On a pool cleaner, a sleeve carrying a float turns on a fixed PVC tube. Something on the tube has to stop the sleeve from riding up.

Requirements:
- Tube outside diameter 42 mm, plain, with no holes or grooves allowed.
- The sleeve's top has a recess of 45.7 mm diameter, widening upward by 1° a side. Its shoulder lies 7.2 mm below the sleeve's top and has a 42.8 mm bore, which narrows to 42.6 mm a further 6.3 mm down.
- The part must sit inside that recess, not touch its wall, and leave the sleeve at least 1 mm of end play.
- Upward load: 22 N, when someone lifts the cleaner by its float.
- It is fixed to the tube before the sleeve is slipped over, and nothing used to fix it may reach the sleeve.
- Permanent; chlorinated water and sun.
- 50,000 a year.

A plain ring, cemented to the tube and left to cure before the sleeve goes on, needs no groove and cannot glue the sleeve fast. ASA takes solvent cement on PVC and stands the sun.

It is 6 mm long, which leaves 7.2 - 6 = 1.2 mm of end play with its top level with the sleeve's. The 44.5 mm outside clears the recess by 0.6 mm all round while the sleeve is centred, and tapers 1° for the mould. But the sleeve's 42.6 mm bore lets it shift 0.3 mm on the tube, and the ring can sit 0.05 mm off centre in its cement. That would use up the whole gap of a 45 mm ring, which could then touch the wall. At 44.5 mm, 0.6 - 0.35 = 0.25 mm is left for tilt and tolerances.

The lower face is flat, to stand against a jig's stop and later to meet the shoulder. It overlaps the shoulder by about 0.85 mm, some 117 mm², so 22 N gives only 0.19 MPa. The bore is close to 42.2 mm for a thin film of cement, with a lead-in at the upper end. The mould parts at the lower face.

The model, in build123d:

```python
"""Retaining ring. Cemented on the bare tube against a jig's stop; once cured, it sinks dry into the top of the sleeve. Z = 0 is its lower face, 6 mm below the sleeve's top"""

from math import radians, tan
from build123d import *

DRAFT = 0.6
CEMENT = 0.1                                # the gap that solvent cement fills
TUBE_D = 42
SOCKET_BORE = TUBE_D + 2 * CEMENT
RING_D = 44.5                               # clears the recess even with the sleeve pushed to one side
RING_L = 6


def turned(points, t=0):
    """A profile of (radius, height) revolved about Z, set off by t."""
    with BuildPart() as solid:
        with BuildSketch(Plane.XZ):
            Polygon(*points, align=None)
        revolve(axis=Axis.Z)
    return solid.part.moved(Pos(t, 0, 0))


def slope(length, angle=DRAFT):
    return length * tan(radians(angle))


bore, r = SOCKET_BORE / 2, RING_D / 2
with BuildPart() as ring:
    add(turned([(bore - 0.05, 0), (r, 0), (r - slope(RING_L, 1), RING_L), (bore + 0.5, RING_L), (bore, RING_L - 1)]))

result = ring.part
```
